To clean an analytical balance, users take its sliding glass doors off their slides by hand, and this part is what they undo at the rear of each door. It passes through a 5.2 mm hole in the 3 mm glass into an M5 thread, 4.2 mm deep, in the slide's runner, which lies against the glass. In use it travels inside a rail whose outer lip stands 1.5 mm from the glass and whose roof is 8.7 mm above the hole's axis, and it must pass there however far it was turned; pushed fully back, the door brings it out behind the rail, within reach of fingers. It carries half the door, 45 N in a 20 g carton knock, meets 70% ethanol, and 6,000 are needed a year.

What is wanted is a thumb screw that fits in a 1.5 mm gap. An ordinary knob is far too tall, so the head is a flat tab 1.1 mm thick, which leaves 0.4 mm to the rail's lip. Its rounded wing is 9 mm wide and reaches 8.0 mm from the axis, inside the 8.7 mm under the roof, so it passes at any angle.

I mould it in PA6 with 30% glass fibre: strong enough for a thread, and softer than the glass that it presses on.

The M5 stud is 7 mm long, 3 mm for the glass and 4 mm for the thread, and ends just short of the thread's far side. A 2 mm core hole leaves walls of 1.5 mm, close to the head's thickness, so the stud does not sink or warp as it cools. The hollow thread root still has π/32 x (4⁴ - 2⁴) / 4 = 5.9 mm³, and 45 N acting 1.5 mm from the runner bends it with 11 MPa.

The model, in OpenSCAD:

```openscad
// Lock tab. A flat M5 thumb screw that locks the door on its slide; it clears the rail at any angle.

$fn = 96;

eps = 0.01;

head_d = 8;
head_t = 1.1;
corner_r = 1.5;

post_d = 5;
post_end = -7;

hole_d = 2;
hole_end = -5;

module head() {
    circle(d = head_d);
    hull() {
        for (x = [-1, 1])
            translate([x * (4.5 - corner_r), -7.3 + corner_r])
                circle(corner_r);
        polygon([[4.5, -4], [2, -3], [-2, -3], [-4.5, -4]]);
    }
}

module tab() {
    difference() {
        union() {
            linear_extrude(head_t)
                head();
            translate([0, 0, post_end])
                cylinder(d = post_d, h = head_t / 2 - post_end);
        }
        translate([0, 0, hole_end])
            cylinder(d = hole_d, h = head_t - hole_end + eps);
    }
}

tab();
```
